- Closes the left half of a double opening in a vehicle's electrical cabinet; opened by hand, to 100 degrees.
- Datum: centre of its opening, on the cabinet's outer face. The opening is 493 wide and 500 high.
- Two weld-on hinges, 16 in diameter, have their axis 274.5 to the left and 8 out, at 220 above and below centre.
- The neighbouring door's edge is 270.5 to the right.
- One quarter-turn lock with a 22 mm body, 228.5 right and 225 up, is the only fastening on the free side.
- A foam strip 15 wide and 20 high runs round the opening. It seals when squeezed to 14, and then pushes back with 8 kPa, about 245 N in all.
- An upright tube, 100 x 25 and 460 long, will be welded to the back to stiffen it.
- Rain and dust, IP54. Forty a year.

The foam sets the depth. It must be squeezed to 14, so a leaf of 2 mm sheet with its rim on the cabinet's face has to be 16 deep. The rim then acts as a stop, and the squeeze can't be overdone however hard the lock pulls.

The door is a shallow tray of S235, laser-cut and folded on all four sides, which suits forty a year without tooling. At 533 x 540 it laps the opening by 20 all round, enough for the 15 strip, and leaves 4 to the next door. The folded edges stiffen the sheet and give the hinges something to be welded to. The corners are relieved by 5, so the folds don't collide.

The only cut-out is a 22.5 hole for the lock. Since that lock sits near the top, the welded tube carries its pull down to the lower corner.

The part in build123d (millimetres):

```python
"""Left door."""

from build123d import *

BUTTON_HOLE = 22.5
DOOR_W = 533
DOOR_H = 540
DOOR_DEPTH = 16
DOOR_T = 2
DOOR_R = 2
DOOR_RELIEF = 5
LOCK_IN = 38
LOCK_UP = 225
HANDLE_UP = 22
HANDLE_SPAN = 96
CLEAR = {3: 3.4, 4: 4.5, 5: 5.5, 6: 6.6, 8: 9, 10: 11, 12: 13.5, 16: 17.5, 20: 22}
SIGNS = (-1, 1)


def door_holes(hand):
    """hand: 1 if the door hangs on its right edge; it then also has the handle, near its left edge."""
    x = hand * (LOCK_IN - DOOR_W / 2)
    with BuildSketch() as holes:
        with Locations((x, LOCK_UP)):
            Circle(BUTTON_HOLE / 2)
        if hand > 0:
            with Locations(*[(x, HANDLE_UP + i * HANDLE_SPAN / 2) for i in SIGNS]):
                Circle(CLEAR[4] / 2)
    return holes.sketch


hand = -1

with BuildPart() as leaf:
    for plane, width, length in ((Plane.XZ, DOOR_W, DOOR_H), (Plane.YZ, DOOR_H, DOOR_W)):
        with BuildSketch(plane):
            with BuildLine():
                FilletPolyline((width / 2, 0), (width / 2, DOOR_DEPTH), (-width / 2, DOOR_DEPTH), (-width / 2, 0), radius=DOOR_R + DOOR_T)
                offset(amount=DOOR_T, side=Side.LEFT)
            make_face()
        extrude(amount=length / 2 - DOOR_RELIEF, both=True)
    extrude(door_holes(hand), DOOR_DEPTH, mode=Mode.SUBTRACT)

result = leaf.part
```
